- Closes the blind end of a gearbox's worm bore and takes the worm's thrust from its bearing.
- Measure from the outer face of a 0.5 mm shim (73 to 111 diameter) on the housing; inward is negative.
- Housing bore 72 H7; six tapped M8 holes on a 90 circle.
- The bearing's outer ring ends at -4. Its end face runs from 55 to 72 diameter and must be held there.
- The turning shaft, 30 in diameter, ends at -4.75 and must stay clear.
- Thrust: 4 kN outward, in a drive whose torque reverses at every step.
- Hot gear oil inside, factory air outside; no leaks.
- 2,000 a year.

The thrust goes from the bearing ring into a short spigot and out through six screws, at 670 N each. The spigot is 71.95 mm across and reaches 4 mm in, exactly to the ring. It bears from 60 mm outward, at about 4,000 / 1,060 = 3.8 MPa.

Inside that land a recess 2 mm deep leaves 2.75 mm in front of the shaft's end.

Grey iron, sand cast, gives a stiff plate cheaply. The flange is 111 mm across, like the shim, and 11.5 mm thick. The middle is solid, so no shaft seal is needed at this end. The flange joint does need sealing: anaerobic flange sealant on both sides of the steel shim keeps the oil in.

Both sides are turned. The spigot's end and the flange face are cut from the same side, since the distance between them, with the shim, sets the bearing's end play. The six 9 mm holes are drilled in a jig.

The part in CadQuery (millimetres):

```python
"""Worm cap."""

import cadquery as cq

PLAY = 0.05  # comes off each spigot
SHIM = 0.5
WORM_FACE = 90
WORM_BORE = 72
COVER_CLEAR = 9
CAP_BC = 90
WORM_BRG = (30, 72, 20.75)
WORM_BRG_Y = 65.75
CAP_D, CAP_T, CAP_RECESS_D = 111, 11.5, 60
CAP_SPIGOT = WORM_FACE + SHIM - WORM_BRG_Y - WORM_BRG[2]

SPIGOT_R = (WORM_BORE - PLAY) / 2

cap = (
    cq.Workplane("XZ")
    .polyline([
        (0, -CAP_SPIGOT / 2),
        (CAP_RECESS_D / 2 - 1, -CAP_SPIGOT / 2),
        (CAP_RECESS_D / 2, -CAP_SPIGOT / 2 - 1),
        (CAP_RECESS_D / 2, -CAP_SPIGOT),  # bears on the cup of a worm bearing
        (SPIGOT_R - 0.8, -CAP_SPIGOT),
        (SPIGOT_R, -CAP_SPIGOT + 0.8),
        (SPIGOT_R, 0),
        (CAP_D / 2 - 0.5, 0),
        (CAP_D / 2, 0.5),
        (CAP_D / 2, CAP_T - 1),
        (CAP_D / 2 - 1, CAP_T),
        (0, CAP_T),
    ])
    .close()
    .revolve(360, (0, 0, 0), (0, 1, 0))
    .faces(">Z")
    .workplane(origin=(0, 0, 0))
    .polarArray(CAP_BC / 2, 0, 360, 6)
    .hole(COVER_CLEAR)
)

result = cap
```
